- Ties together two axles of a hand-pushed model excavator and carries its upper deck. Datum: centre of the top face, x across, y along, z up.
- Axles: fully threaded M8 bolts along x at y = ±54, z = −9.4. Nuts, 13 mm across flats and 6.8 mm thick, sit against the frame at x = ±37. The nut at −37 is locked to its bolt. The bolts must not turn.
- On top: four feet, 7 mm wide in y, with M3 screws at (±21, ±34.5) and wedges 3.2 × 2 × 0.8 mm pointing down at x = ±14.5.
- Below: two strips 49 × 7 × 3 mm on the same screws, with mortises 3.8 × 2.6 × 1 mm at x = ±14.5.
- A 6 mm screw head above the centre must be reachable from below.
- Loads: 25 N down per foot; 30 N sideways in all.
- Indoors; 25 a year; printed without support.

The frame has to pass 25 N from each foot to an axle end 19.5 mm further along, using little material. I print it in PLA with the top face on the bed, so everything below grows upward without support.

It is a 3 mm ladder with cross bars under the feet. A 5 × 3 mm side rail alone would see 25 × 19.5 / 7.5 = 65 MPa. A rib 4 mm wide and 4 mm deep under it brings that to 14 MPa.

The lugs are 4 mm thick with a gusset against side thrust. A saddle lengthens each bolt seat to 8 mm, so about six thread crests share the load. The 8.3 mm holes have a flat-topped teardrop, which prints unsupported.

Beside each left nut a shoulder stands 0.15 mm off a flat and stops the bolt turning. Mortises above and wedges below locate feet and strips. A 6.6 mm centre hole passes the screw and its driver.

The part in CadQuery (millimetres):

```python
"""Lower frame. Ladder frame, top face at z = 0, with a lug under each corner for the axles."""

import math
import cadquery as cq

LAYER = 0.2
EDGE = 0.3  # chamfer on bed edges and hole mouths
LEAD_IN = 0.5  # chamfer on the axle holes
CORNER_R = 0.6
M3_HOLE = 3.4  # ISO 273 medium
WHEELBASE = 108
TEETH = 8
WHEEL_TIP_D = 42
TOOTH_T = 2
TOOTH_R = 0.5
FRAME_W = 74
FRAME_L = 128
FRAME_T = 3
FRAME_TOP = 29
END_BAR = 8
CROSS_BAR = 7
SPINE = 6
RAIL = 5
AXLE_RAIL = 10
LUG_T = 4
LUG_R = 8
LUG_GUSSET = 3
SADDLE_L = 5  # carries each lug's seat on inward, over the bolt
SADDLE_W, SADDLE_H = 14, 5.4
SADDLE_ANGLE = 75  # of its flanks
NUT_STOP_OUT, NUT_STOP_T = 2.5, 3  # shoulder beside a flat of each left axle nut
NUT_STOP_PLAY = 0.15
KEEL_H = 4  # rib under each side rail, from lug to lug
AXLE_HOLE = 8.3  # slip fit on the M8 bolt
ACCESS_HOLE = 6.6  # passes the screw above the centre and its driver
ACCESS_BOSS_D = 12
SCREW_X = 21
SCREW_Y = 34.5
BRACKET_WEB = 3
BRACKET_IN = 8  # from a foot's screw to its inner end, where its upright wall stands
KEY_L = 3.2  # length in y of the wedges under the feet, and of those under this frame for the strips
KEY_W = 2
KEY_H = 0.8
KEY_PLAY = 0.3
M8_FLATS = 13
HALF_PITCH = 180 / TEETH
AXLE_Z = ((WHEEL_TIP_D / 2 - TOOTH_R) * math.cos(math.radians(HALF_PITCH))
          + (TOOTH_T / 2 - TOOTH_R) * math.sin(math.radians(HALF_PITCH)) + TOOTH_R)  # standing on two teeth
AXLE_DROP = FRAME_TOP - AXLE_Z
KEY_X = BRACKET_IN - BRACKET_WEB / 2


def rims(part, radius):
    """The circular edges of that radius."""
    return [e for e in part.edges("%CIRCLE").vals() if abs(e.radius() - radius) < 1e-4]


def wedge_key(play=0.0):
    """The wedge that locates a bracket or a clamp strip, hanging from z = 0; with play, its mortise."""
    half, height = KEY_L / 2 + play, KEY_H + min(play, LAYER)
    return (
        cq.Workplane("YZ")
        .polyline([(-half, 0), (half, 0), (half - height, -height), (height - half, -height)])
        .close()
        .extrude(KEY_W / 2 + play, both=True)
    )


end_window = (FRAME_W / 2 - AXLE_RAIL - SPINE / 2, FRAME_L / 2 - END_BAR - SCREW_Y - CROSS_BAR / 2)
mid_window = (FRAME_W / 2 - RAIL - SPINE / 2, SCREW_Y - CROSS_BAR)
key, mortise = wedge_key(), wedge_key(KEY_PLAY)
frame = (
    cq.Workplane("XY")
    .rect(FRAME_W, FRAME_L)
    .rarray(SPINE + end_window[0], 2 * SCREW_Y + CROSS_BAR + end_window[1], 2, 2)
    .rect(*end_window)
    .rarray(SPINE + mid_window[0], CROSS_BAR + mid_window[1], 2, 2)
    .rect(*mid_window)
    .extrude(-FRAME_T)
    .edges("|Z")
    .fillet(CORNER_R)
    .union(cq.Workplane("XY").circle(ACCESS_BOSS_D / 2).extrude(-FRAME_T))
    .cut(cq.Workplane("XY").circle(ACCESS_HOLE / 2).extrude(-FRAME_T))
    .faces(">Z")
    .edges()
    .chamfer(EDGE)
)

# Axle lugs, joined by a rib under the rail, each with a gusset against side thrust
root = FRAME_W / 2 - LUG_T
axle_y = WHEELBASE / 2
lugs = (
    cq.Workplane("YZ", origin=(root, 0, 0))
    .moveTo(-axle_y - LUG_R, -FRAME_T)
    .lineTo(-axle_y - LUG_R, -AXLE_DROP)
    .threePointArc((-axle_y, -AXLE_DROP - LUG_R), (-axle_y + LUG_R, -AXLE_DROP))
    .lineTo(-axle_y + LUG_R, -FRAME_T - KEEL_H)
    .lineTo(axle_y - LUG_R, -FRAME_T - KEEL_H)
    .lineTo(axle_y - LUG_R, -AXLE_DROP)
    .threePointArc((axle_y, -AXLE_DROP - LUG_R), (axle_y + LUG_R, -AXLE_DROP))
    .lineTo(axle_y + LUG_R, -FRAME_T)
    .close()
    .extrude(LUG_T)
)
saddle_inset = SADDLE_H / math.tan(math.radians(SADDLE_ANGLE))
for end in (-1, 1):
    gusset = (
        cq.Workplane("XZ", origin=(0, end * axle_y, 0))
        .polyline([(root, -FRAME_T), (root - LUG_GUSSET, -FRAME_T), (root, -FRAME_T - LUG_GUSSET)])
        .close()
        .extrude(LUG_R, both=True)
    )
    # Saddles, which spread the load over six or seven crests of the bolt's thread
    saddle = (
        cq.Workplane("YZ", origin=(root, end * axle_y, -FRAME_T))
        .polyline([(-SADDLE_W / 2, 0), (SADDLE_W / 2, 0),
                   (SADDLE_W / 2 - saddle_inset, -SADDLE_H), (saddle_inset - SADDLE_W / 2, -SADDLE_H)])
        .close()
        .extrude(-SADDLE_L)
    )
    lugs = lugs.union(gusset).union(saddle)
frame = frame.union(lugs).union(lugs.mirror("YZ"))

# Axle holes in line, with a flat-topped teardrop that prints without support
shoulder = AXLE_HOLE / 2 * math.cos(math.radians(45))
roof = AXLE_HOLE / 2 + EDGE
for end in (-1, 1):
    frame = frame.cut(
        cq.Workplane("YZ", origin=(0, end * axle_y, -AXLE_DROP))
        .moveTo(-shoulder, -shoulder)
        .threePointArc((0, AXLE_HOLE / 2), (shoulder, -shoulder))
        .lineTo(2 * shoulder - roof, -roof)
        .lineTo(roof - 2 * shoulder, -roof)
        .close()
        .extrude(FRAME_W / 2, both=True)
    )
cheeks = frame.faces("<X or >X").vals()
mouths = [edge for cheek in cheeks for hole in cheek.innerWires() for edge in hole.Edges()]
mouths += [edge for edge in rims(frame, AXLE_HOLE / 2) if abs(edge.Center().x) < FRAME_W / 2 - LUG_T - SADDLE_L / 2]
frame = frame.newObject(mouths).chamfer(LEAD_IN)

# Nut stops: the left inner nut is locked on its bolt and lies with a flat against one, so the axle can't turn
cheek, nut_corner = -FRAME_W / 2, M8_FLATS / 2 * math.tan(math.radians(30))
top, bottom = -AXLE_DROP + nut_corner, -AXLE_DROP - nut_corner
nut_stop = (
    cq.Workplane("XZ", origin=(0, WHEELBASE / 2 - M8_FLATS / 2 - NUT_STOP_PLAY, 0))
    .polyline([(cheek + LUG_T, bottom), (cheek + LUG_T, top + NUT_STOP_OUT), (cheek, top + NUT_STOP_OUT),
               (cheek - NUT_STOP_OUT, top), (cheek - NUT_STOP_OUT, bottom)])
    .close()
    .extrude(NUT_STOP_T)
)
frame = frame.union(nut_stop).union(nut_stop.mirror("XZ"))
frame = frame.edges("|Z").edges("<X").edges("<Y or >Y").chamfer(EDGE)

# Seats for the brackets above, and keys for the clamp strips below
frame = frame.cut(
    cq.Workplane("XY").rarray(2 * SCREW_X, 2 * SCREW_Y, 2, 2).circle(M3_HOLE / 2).extrude(-FRAME_T)
)
frame = frame.newObject(rims(frame, M3_HOLE / 2)).chamfer(EDGE)
for x in (KEY_X - SCREW_X, SCREW_X - KEY_X):
    for y in (-SCREW_Y, SCREW_Y):
        frame = frame.cut(mortise.translate((x, y, 0))).union(key.translate((x, y, -FRAME_T)))

result = frame
```
